Insulation is wanted between the copper and the iron in the slots of a small motor's stator.

- Stack: 80 mm long, 18 slots. Each slot widens from 5.7 mm at radius 31.2 to 9.5 mm at its floor, radius 42, where the corners have R1.5. The mouth toward the bore is 2.4 mm wide.
- A separate closing strip goes in under the mouth, with its sides inside this part down to radius 35.2.
- The end turns start to bend 3.2 mm outside the stack.
- The coil needs 30.5 mm² of bare copper in each slot and is pulled in by machine.
- Supply 300 V DC; winding of class F (155 °C), impregnated with resin
- 90,000 a year

The liner has to cover both flanks and the floor of the slot and take little room from the copper. A channel of class F PET laminate, 0.35 mm thick, does this. It is bought as strip, and a machine folds its edges back, creases it, cuts it and pushes it into the slots, which suits 90,000 a year.

Its outside follows the slot, with the same R1.5 at the floor, so it lies against the iron and lets heat through. It stays open toward the bore, because the closing strip covers that side, and its edges stop 0.1 mm short of the slot's top.

The length is 86 mm. The 3 mm that stands out at each end keeps the wires off the sharp edge of the stack and ends just before they bend.

Nothing would stop a plain channel from sliding along the slot while the coil is pulled in, and a slip of 3 mm leaves the wires on the bare edge at one end. So each end has a cuff: 2.8 mm of the strip folded back on the outside, which bears on the stack's face after a slip of 0.2 mm. The strip is 91.6 mm wide, and the folded liner 86 mm long. The leading cuff is pressed inward on its way through the empty slot, and springs out beyond the stack.

The part in CadQuery (millimetres):

```python
"""Slot liner."""

from math import cos, radians, tan
import cadquery as cq

SHEETS = 160
SHEET_T = 0.5
STACK_L = SHEETS * SHEET_T
SLOTS = 18
TOOTH_W = 5.2
SLOT_TOP = 31.2
SLOT_FLOOR = 42
SLOT_R = 1.5
SLOT_ANGLE = 360 / SLOTS
LINER_T, LINER_OUT, LINER_PLAY = 0.35, 3, 0.1
CUFF_L = 2.8  # folded back on the outside at each end; stops 0.2 short of the stack's face


def slope(angle):
    return tan(radians(angle))


def slot_half(u, inset=0):
    """Half the width of a slot, or of what lies inset in it, at the distance u from the axis."""
    return u * slope(SLOT_ANGLE / 2) - (TOOTH_W / 2 + inset) / cos(radians(SLOT_ANGLE / 2))


def slot_room(top, inset, start, length):
    floor = SLOT_FLOOR - inset
    return (
        cq.Workplane("XY", origin=(0, 0, start))
        .polyline([
            (top, -slot_half(top, inset)),
            (floor, -slot_half(floor, inset)),
            (floor, slot_half(floor, inset)),
            (top, slot_half(top, inset)),
        ])
        .close()
        .extrude(length)
        .edges("|Z and >X")
        .fillet(SLOT_R - inset)
    )


LINER_L = STACK_L + 2 * LINER_OUT

liner = slot_room(SLOT_TOP + LINER_PLAY, 0, -LINER_OUT, LINER_L)
# the cuffs double the wall outward, beyond the slot's outline
for start in (-LINER_OUT, STACK_L + LINER_OUT - CUFF_L):
    liner = liner.union(slot_room(SLOT_TOP + LINER_PLAY, -LINER_T, start, CUFF_L))
liner = liner.cut(slot_room(SLOT_TOP, LINER_T, -LINER_OUT, LINER_L))

result = liner
```
